- Job: carries a small valve block under a disc on a robot's gripper.
- Datum: the disc's underside, x across, y down from it, mm.
- Disc: two M6 screws come down through it at x = ±16 and reach 16 below its underside.
- Valve block: 52 wide, from y = 12 to 78, 0.26 kg, bolted flat by two M5 screws at x = 0, y = 20 and 70, which stand 10 out of its back.
- The block's sides must stay open for hoses and plugs.
- Load: the block's weight and about 15 N sideways in an emergency stop.
- Dusty air. 300 a year.

The screws decide this plate more than the load does. The M6 pair enters its top edge, so the plate is 12 mm thick, which leaves 3 mm of metal on each side of the thread. The same 12 mm takes the full 10 mm of the M5 screws, in plain tapped through holes without nuts.

At 56 × 80 mm it stands only 2 mm past the valve block on each side and below, so hoses and plugs stay free. The edge threads are 18 mm deep for 16 mm of screw.

It is milled from 6061-T6 flat bar, with the edge holes tapped in a jig. A bent sheet bracket would need nuts or inserts for both pairs of screws. The corners are rounded to 3 mm; tumbling breaks the edges before anodising.

The part in CadQuery (millimetres):

```python
"""Valve plate. Here y points up from the top of the 16 mm disc, so the disc's underside, where the brief's y starts, lies at y = -16."""

import cadquery as cq

ADAPTER = 16
PLATE = 12
VALVE_PLATE_SCREWS = [(-16, 0), (16, 0)]
VALVE_SCREWS = [(0, -36), (0, -86)]
VALVE_PLATE = [(-28, -ADAPTER), (-28, -96), (28, -96), (28, -ADAPTER)]

blank = cq.Workplane("XY").polyline(VALVE_PLATE).close().extrude(PLATE).edges("|Z").fillet(3)

# M5 threads, right through
part = (
    blank.copyWorkplane(cq.Workplane("XY", origin=(0, 0, PLATE)))
    .pushPoints(VALVE_SCREWS)
    .hole(5)
)

# M6 threads, 18 deep, in tap drill holes that run on by twice the pitch
part = (
    part.copyWorkplane(cq.Workplane("XZ", origin=(0, -ADAPTER, PLATE / 2)))
    .pushPoints(VALVE_PLATE_SCREWS)
    .circle(6 / 2)
    .cutBlind(18)
    .pushPoints(VALVE_PLATE_SCREWS)
    .circle(5 / 2)
    .cutBlind(18 + 2 * 1)
)

result = part
```
